- Top of a drone motor's turning bell. It joins the magnet ring to the shaft and drives the propeller.
- Heights from the motor's mounting face, on the motor axis.
- Steel ring: bore 34 mm, outside 37.2 mm, upper edge at 27.
- Fourteen magnets inside the ring, 5.2 mm wide and 1.3 mm thick, upper ends at 25.5. They must be evenly spaced when bonded.
- Shaft: 6.03 mm seat, with a 7.6 mm collar whose top is at 28.
- Propeller: nylon hub, 19 mm across, underside at 32, clamped from above by a nut.
- Windings inside reach 27.3 and need cooling air.
- Load: 0.6 N m from ring to propeller, at 13,500 rpm.
- 4,000 a year, outdoors.

Ring, shaft and propeller must share one axis, so the cap is turned, and its openings are milled afterwards. Aluminium 7075 keeps the turning mass low.

The recess ends at 28, which clears the windings by 0.7 mm and rests on the shaft's collar. The bore is 6 mm, a press fit. A spigot of 34.05 mm presses into the steel ring. Fourteen slots, 5.45 mm wide and 1.5 mm deep, are cut in its lower edge. Each magnet stands on a slot's floor, so the teeth between the slots set the spacing without a jig. Retaining compound between spigot and ring carries the torque, as the press alone can let go in the cold: with the spigot turned to js7 and the ring bored to H7 it may be only 0.0125 mm, and over 40 K of cooling aluminium shrinks 0.0156 mm more than steel across 34 mm.

Five spokes join the rim to a 13 mm seat. The arched openings between them break through into the recess and let air reach the windings. A three-cornered window forks each spoke into two ribs, and a 3 mm flute runs out from the fork.

Twelve V grooves, 0.25 mm deep, in the seat bite into the nylon hub and help to carry the torque.

The part in CadQuery (millimetres):

```python
"""Bell cap."""

import math
import cadquery as cq

BELL_D, RING_Z, RING_H = 37.2, 9, 18
RING_BORE = 34  # 1.6 of iron behind the magnets carries their flux at under 1.7 T
STATOR_H = 15
STATOR_Z = 10.5
TUBE_TOP = STATOR_Z + STATOR_H
MAGNETS = 14
MAGNET_ARC = 18
COMB_H, COMB_SLOT = 1.5, 5.45  # teeth on the bell cap space the magnets
CAP_Z, SEAT_Z, SEAT_D = 28, 32, 13
CROWN = [(SEAT_D / 2, 31.5), (12, 31.1), (17.2, 29.9)]  # radius and height of the spokes' arch; from its end they fall steeply to the rim
RIM_Z = CAP_Z - 0.1  # the floor of the arches: it breaks through into the recess, and leaves the rim
SPIGOT_BORE, CAP_BORE = 32.4, 6
SPIGOT_H = RING_Z + RING_H - TUBE_TOP + COMB_H
RING_PRESS = 0.05
SPOKES, SPOKE_W, ARCH_R = 5, 5.6, 5.5
FORK_SPAN, FORK_W, FORK_R = (6.8, 14), 5.9, 1.05  # a three-cornered window forks each spoke into two ribs
FLUTE_D, FLUTE_PATH = 3, ((11, 30.6), (19.5, 28.7))  # radius and height of the flute's floor, from the fork out through the spoke's end
SERRATIONS, SERRATION_DEEP = 12, 0.25
LEAD_IN = 0.3


def bell_arch():
    """The opening between two spokes, about +x and open to the outside."""
    half, reach = math.pi / SPOKES, BELL_D / 2 + 2
    apex = SPOKE_W / 2 / math.sin(half)
    y = (reach - apex) * math.tan(half)
    return cq.Sketch().polygon([(apex, 0), (reach, -y), (reach, y), (apex, 0)]).vertices("<X").fillet(ARCH_R)


def bell_fork():
    (x0, x1), y = FORK_SPAN, FORK_W / 2
    return cq.Sketch().polygon([(x1, 0), (x0, y), (x0, -y), (x1, 0)]).vertices().fillet(FORK_R)


def cut_around(body, tool, count, start=0):
    """Cut the tool from the body at equal steps about the z axis."""
    for i in range(count):
        body = body.cut(tool.rotate((0, 0, 0), (0, 0, 1), start + i * 360 / count))
    return body


r, spigot, rim, c = BELL_D / 2, (RING_BORE + RING_PRESS) / 2, RING_Z + RING_H, LEAD_IN

(x0, z0), (x1, z1) = FLUTE_PATH
length, flute_r = math.hypot(x1 - x0, z1 - z0), FLUTE_D / 2
flute = (
    cq.Workplane(cq.Plane(origin=(x0, 0, z0 + flute_r), xDir=(x1 - x0, 0, z1 - z0), normal=(0, -1, 0)))
    .moveTo(-flute_r, 0)
    .threePointArc((-flute_r * math.sqrt(0.5), flute_r * math.sqrt(0.5)), (0, flute_r))
    .lineTo(length, flute_r)
    .threePointArc((length + flute_r * math.sqrt(0.5), flute_r * math.sqrt(0.5)), (length + flute_r, 0))
    .close()
    .revolve(360, (0, 0), (1, 0))
)

cap = (
    cq.Workplane("XZ")
    .polyline([
        CROWN[0], (SEAT_D / 2, SEAT_Z), (CAP_BORE / 2, SEAT_Z), (CAP_BORE / 2, CAP_Z + c), (CAP_BORE / 2 + c, CAP_Z),
        (SPIGOT_BORE / 2, CAP_Z), (SPIGOT_BORE / 2, rim - SPIGOT_H), (spigot - c, rim - SPIGOT_H),
        (spigot, rim - SPIGOT_H + c), (spigot, rim), (r, rim), (r, RIM_Z - c), CROWN[-1],
    ])
    .threePointArc(CROWN[1], CROWN[0])
    .close()
    .revolve(360, (0, 0), (0, 1))
)

window = cq.Workplane("XY", origin=(0, 0, RIM_Z))
cap = cut_around(cap, window.placeSketch(bell_arch()).extrude(SEAT_Z - RIM_Z), SPOKES, 180 / SPOKES)
cap = cut_around(cap, window.placeSketch(bell_fork()).extrude(SEAT_Z - RIM_Z), SPOKES)
cap = cut_around(cap, flute, SPOKES)

# each magnet stands on a slot's floor
slot = cq.Workplane("XY", origin=(SPIGOT_BORE / 2, 0, TUBE_TOP - COMB_H)).box(4, COMB_SLOT, COMB_H, centered=(True, True, False))
cap = cut_around(cap, slot, MAGNETS, MAGNET_ARC / 2)

# the seat bites the propeller
serration = cq.Workplane("YZ", origin=(SEAT_D / 2 - 1.5 - 2.5, 0, SEAT_Z)).polygon(4, 2 * SERRATION_DEEP).extrude(5)
cap = cut_around(cap, serration, SERRATIONS)

result = cap
```
